A slotted light sensor has to stand out beyond the end of a motor bracket, where a thin blade on a moving table enters its slot.

Datum: the bracket's inner face and the motor shaft's axis. "Along" is the table's travel, "above" is towards the table.
- Bracket: ends 29 mm along. A groove in its face is 1 mm deep and 13.1 high, centred 6.3 mm above the axis. In it are two M3 threads, 24.5 mm along, one 6.5 mm above the other, evenly about the groove's middle, 7 mm deep.
- A disc turns in a bore of 19.1 mm radius about the axis; keep off its mouth.
- Sensor: 8 mm wide, lying on its side 60 mm along, its underside 12.8 mm above the axis. M2.5 screws come down through it 2.75 and 9.25 mm from the face.
- The slot allows the blade 2 mm of error each way; the mounting may use half of that.
- Load: the sensor's 3 g and a tug on its lead, 10 N.
- 25 a year.

The sensor sits 31 mm beyond the bracket, and the fixing screws are only 6.5 mm apart. With 0.4 mm of play in their holes, the bar could tilt by 0.4 / 6.5 x 35.5 = 2.2 mm at the sensor. That would use up the slot's whole allowance. So the groove has to set the level, and the screws only clamp.

I mill the bar from 6061 to 13 mm high, 0.1 less than the groove. It lies in the groove over 9 mm, so the tilt is at most 0.1 / 9 x 35.5 = 0.4 mm.

The bar is 44.5 mm long and starts 20 mm along, just under 1 mm clear of the disc's bore. It is 14 mm thick, of which 1 mm lies in the groove. That gives the sensor a broad seat and leaves metal round both M2.5 threads, which are 7.5 mm deep. Two 3.4 mm holes pass right through for M3 x 20 screws, which reach 6 mm into the bracket.

The part in CadQuery (millimetres):

```python
"""Sensor bar. x runs out from the bracket, whose inner face is at x = -33; y runs along and z up, with the motor shaft's axis at y = 14, z = -27."""

import math
import cadquery as cq

PITCH = {2.5: 0.45, 3: 0.5, 4: 0.7, 5: 0.8, 6: 1, 16: 1, 20.32: 0.706, 25.4: 0.794}
CLEAR = {2.5: 2.9, 3: 3.4, 4: 4.5, 6: 6.6}
SHAFT_U = 14
MOTOR_X = -41
BRACKET_T = 8
BRACKET_INSIDE = MOTOR_X + BRACKET_T
SENSOR_W = 13.4
SENSOR_HOLES = 14
UPPER_U = 74
UPPER_TIP_X = -13
UPPER_N = -7.5
TAB_PITCH = 6.5
TAB_SPAN = 24.5
TAB_NOSE = 4.5
PAIR = (-TAB_PITCH / 2, TAB_PITCH / 2)
BAR_W, BAR_H, BAR_TOP, BAR_U = 14, 13, UPPER_N - SENSOR_W / 2, SHAFT_U + TAB_SPAN
BAR_SUNK = 1
BAR_X = BRACKET_INSIDE - BAR_SUNK
TAP_D, TAP_DEPTH = 2.5, 7.5


def pilot(d, depth):
    """Diameter and depth of the drill that goes first."""
    return round((d - PITCH[d]) * 20) / 20, depth + 3 * PITCH[d]


def tapped_hole(d, depth):
    """A tapped hole with its pilot and drill point, down from the origin."""
    pilot_d, pilot_depth = pilot(d, depth)
    tip = pilot_d / 2 / math.tan(math.radians(70))
    return (
        cq.Workplane("XZ")
        .polyline([
            (0, 0),
            (d / 2, 0),
            (d / 2, -depth),
            (pilot_d / 2, -depth),
            (pilot_d / 2, -pilot_depth),
            (0, -pilot_depth - tip),
        ])
        .close()
        .revolve(360, (0, 0), (0, 1))
    )


bar = (
    cq.Workplane("XY", origin=(BAR_X, BAR_U - TAB_NOSE, BAR_TOP - BAR_H))
    .box(BAR_W, UPPER_U - BAR_U + 2 * TAB_NOSE, BAR_H, centered=False)
)

# Clearance holes through the bar, towards the bracket
bar = bar.cut(
    cq.Workplane("YZ", origin=(BAR_X, BAR_U, BAR_TOP - BAR_H / 2))
    .pushPoints([(0, n) for n in PAIR])
    .circle(CLEAR[3] / 2)
    .extrude(BAR_W)
)

# Tapped holes for the sensor, in the top
for x in PAIR:
    bar = bar.cut(
        tapped_hole(TAP_D, TAP_DEPTH).translate((UPPER_TIP_X - SENSOR_HOLES + x, UPPER_U, BAR_TOP))
    )

result = bar
```
